- Closes one end of a generator skid and carries the foot of the canopy's end posts.
- Measure from the ground, the skid's centre line and its end face.
- Side rails: inner faces at ±460, outer edges at ±550, top at 340. They stop 4 short of the end face. From 114 high there, their ends slope inward at 45° to 8 high at 110 in, then drop straight to the ground.
- A deck, top at 340, begins 50 in from the end face and must be joined.
- Post bolts: M8 at ±425, 27 in.
- At one end a drain plug lies on the centre line, 58 high and about 90 in; it must be reached from outside with a spanner.
- Load: a share of a 385 kg canopy. Wet ground, stones, rain.
- 600 a year, the same part for both ends.

One plate can do all of this if its lower edge differs between middle and sides. I cut it 1100 wide from 4 mm S235. At the top, between the rails, a ledge 912 wide folds inward by 50 to meet the deck; that leaves 4 mm to each rail for the weld. It has two 9 mm holes for the post bolts.

At the bottom only the outer 90 mm on each side continue. They fold in at 45° and run down to 3 mm above the ground, as shoes that close the rails' sloped ends. Between them the plate stops at 114, so the drain plug at 58 can be reached under it. All folds go the same way, so the blank needs no turning over in the brake. Laser cutting makes the stepped outline at no extra tool cost.

The part in CadQuery (millimetres):

```python
"""Skid end plate. Closes the skid: a ledge between the rails, and a shoe folded under each sloped end."""

import math
import cadquery as cq

WIDTH = 1100
SIDE = WIDTH / 2
SKID_H = 340
CLEAR = {4: 4.5, 5: 5.5, 6: 6.6, 8: 9, 10: 11, 12: 13.5}  # clearance holes, ISO 273 medium
SKID_T = 4
RAIL_W = 90
RAIL_SLOPE = 110
WEB = SIDE - RAIL_W
END_LEDGE = 50
BOLT_IN = 27  # the post bolts' line, in from the end face
CORNER_BOLT = 125
CORNER_BOLTS = (CORNER_BOLT - SIDE, SIDE - CORNER_BOLT)


def folded(points, width, outside, inside):
    """A folded sheet, centred across its width; the bend has an inside radius of the sheet's thickness."""
    return (
        cq.Workplane("YZ")
        .polyline(points)
        .close()
        .extrude(width / 2, both=True)
        .edges(cq.selectors.NearestToPointSelector((0, *outside)))
        .fillet(2 * SKID_T)
        .edges(cq.selectors.NearestToPointSelector((0, *inside)))
        .fillet(SKID_T)
    )


knee, toe, ledge = RAIL_SLOPE + SKID_T, 3, WEB - SKID_T

# the plate, with the shoe folded under it at 45 degrees
bend = (0, RAIL_SLOPE)
inner_bend = (SKID_T, RAIL_SLOPE + SKID_T * math.tan(math.radians(22.5)))
step = SKID_T / math.sqrt(2)
plate = folded(
    [
        (0, SKID_H),
        bend,
        (RAIL_SLOPE - toe, toe),
        (RAIL_SLOPE - toe + step, toe + step),
        inner_bend,
        (SKID_T, SKID_H),
    ],
    WIDTH,
    bend,
    inner_bend,
)

# the openings between the shoes and around the ledge's bend
shoe_gap = cq.Workplane("XY").box(2 * WEB, 2 * RAIL_SLOPE, knee, centered=(True, False, False))
relief = cq.Workplane("XY", origin=(0, 0, SKID_H - 2.5 * SKID_T)).box(
    2 * WEB, SKID_T, 2.5 * SKID_T, centered=(True, False, False)
)

# the ledge between the rails
top = folded(
    [
        (END_LEDGE, SKID_H),
        (0, SKID_H),
        (0, knee),
        (SKID_T, knee),
        (SKID_T, SKID_H - SKID_T),
        (END_LEDGE, SKID_H - SKID_T),
    ],
    2 * ledge,
    (0, SKID_H),
    (SKID_T, SKID_H - SKID_T),
)

bolts = (
    cq.Workplane("XY", origin=(0, 0, SKID_H))
    .pushPoints([(x, BOLT_IN) for x in CORNER_BOLTS])
    .circle(CLEAR[8] / 2)
    .extrude(-SKID_T)
)

result = plate.cut(shoe_gap).cut(relief).union(top).cut(bolts)
```
